The rotor of a flail mower is a tube with a bolted-on stub shaft at each end. This piece closes the tube and takes the stub.

- Tube: 101.6 mm outside, 8 mm wall.
- Stub shaft: a 98 mm flange, 10 mm thick, with a 40 mm pilot 10 mm long and six M10 x 25 screws on a 74 mm circle.
- The outermost blade lug, 8 mm thick and with its foot cut to the tube's outside, is welded on from 10 to 18 mm beyond the tube's end.
- The stub's flange must seat 20 mm beyond the tube's end.
- 3,000 rpm, 105 Nm at peak, with shocks from stones.
- The rotor is balanced after welding, with its blades on.
- 400 a year.

The piece has to centre two things on one axis, the tube and the stub, so it is turned from S355 bar, which welds well to the tube. A spigot of 85.2 mm enters the tube by 10 mm with 0.4 mm of play. A rolled tube's wall may be 10% out, which is 1.6 mm on its bore, so the spigot is turned to the measured bore of its own tube, less 0.4 mm. A 40 mm bore takes the stub's pilot.

Outside the tube it is 20 mm thick and has the tube's own 101.6 mm diameter. The last blade lug therefore sits on it as on the tube itself. Only 2 mm of the piece are left outside that lug, too little for a fillet weld, so the lug's foot needs a bevel of 4 mm at 45 degrees on that side, filled flush.

A plain shoulder would meet the tube's square end flush and leave no groove for the weld, which would fuse only the outer part of the 8 mm wall. The shoulder's outer edge at the tube's end therefore has a chamfer of 5 mm at 45 degrees. The 3 mm of wall inside it butt against the shoulder and set the rotor's length. On 5 mm of weld, 105 Nm put a shear of 105,000 / (2 x 3.14 x 48.3² x 5) = 1.4 N/mm², which leaves ample room for shocks. The groove is filled flush before the lugs go on, and ends 5 mm short of the outermost one.

The six M10 holes are 20 mm deep and stop level with the tube's end. The screws use 15 mm of them. At 105 Nm each screw's share is 105 / 0.037 / 6 = 470 N, which friction under the flange carries easily. The holes are tapped after welding, since the heat would distort finished threads. It would also distort the 40 mm bore and the flange's seat, so both are left 1 mm full and finished after welding, at both ends of the rotor on one axis. A small chamfer leads the pilot in.

The part in CadQuery (millimetres):

```python
"""Rotor end. z = 0 is the tube's end; the bore centres the stub shaft."""

import math
import cadquery as cq


def polar(radius, degrees, centre=(0, 0)):
    return centre[0] + radius * math.cos(math.radians(degrees)), centre[1] + radius * math.sin(math.radians(degrees))


def circle_of(count, diameter, first=0, centre=(0, 0)):
    """The holes of a bolt circle."""
    return [polar(diameter / 2, first + 360 * k / count, centre) for k in range(count)]


LEAD = 0.8  # lead-in chamfer of bores and shaft ends
STUB_PILOT = (40, 10)
STUB_TAP = 20
ROTOR_TUBE = (101.6, 8)
END_T = 20
WELD_BEVEL = 5  # the groove for the weld to the tube's square end
STUB_HOLES = circle_of(6, 74)

big, spigot, bore = ROTOR_TUBE[0] / 2, ROTOR_TUBE[0] / 2 - ROTOR_TUBE[1] - 0.2, STUB_PILOT[0] / 2
end = (
    cq.Workplane("XZ")
    .polyline([
        (bore, -10), (spigot - 1, -10), (spigot, -9), (spigot, 0),
        (big - WELD_BEVEL, 0), (big, WELD_BEVEL), (big, END_T - 1), (big - 1, END_T),
        (bore + LEAD, END_T), (bore, END_T - LEAD),
    ])
    .close()
    .revolve(360, (0, 0, 0), (0, 1, 0))
    .faces(">Z")
    .workplane(origin=(0, 0, END_T))
    .pushPoints(STUB_HOLES)
    .hole(10, STUB_TAP)
)

result = end
```
